- A ring that keeps a 6 mm toothed belt from walking off a small pulley inside a robot arm; one at each end of the teeth.
- Pulley: 29 teeth, T2.5, aluminium; 22.6 mm over the tips, 21.1 mm at the groove roots.
- Seat: from the end of the teeth, a spigot 19 mm across and 0.9 mm long, whose rim can be formed after fitting.
- Belt's back runs at 23.8 mm diameter.
- Room: a pocket 40 mm across; a fixed face lies 1.3 mm beyond the end of the teeth.
- Light rubbing from the belt's edge, dry, in clean air near wafers; no coating that can flake.
- 240 a year.

This is a flat washer, so I cut it by laser from 0.5 mm stainless 304, deburr it and passivate it. Bare stainless has no coating for the belt's edge to wear off.

The outside is 26 mm. That stands 1.1 mm above the belt's back all round, enough to catch the edge, and stays well inside the pocket. The bore is 19.1 mm, which drops over the 19 mm spigot. It also lies below the groove roots, so the ring rests on a solid land 1 mm wide and closes the grooves' ends.

With 0.5 mm of thickness, 0.4 mm of the spigot still stands proud. That rim is rolled outward over the ring and holds it without screws, for which there is no room. A ring of 0.9 mm would leave nothing to roll.

CAD program (build123d, mm):

```python
"""Elbow pulley flange."""

from types import SimpleNamespace
from build123d import *

ELBOW_TEETH = 29
GUIDE_FLANGE = 0.5
ELBOW = SimpleNamespace(kind="698", up=11.5, teeth=ELBOW_TEETH, flange=(26, 19))
UP = (Align.CENTER, Align.CENTER, Align.MIN)


def bored(steps, z=0, at=(0, 0)):
    """Cuts a stack of (diameter, height)."""
    for d, height in steps:
        with Locations((*at, z)):
            Cylinder(d / 2, height, align=UP, mode=Mode.SUBTRACT)
        z += height


def sleeve(outside, bore, height):
    with BuildPart() as tube:
        Cylinder(outside / 2, height, align=UP)
        bored([(bore, height)])
    return tube.part


joint = ELBOW

outside, spigot = joint.flange

result = sleeve(outside, spigot + 0.1, GUIDE_FLANGE)
```
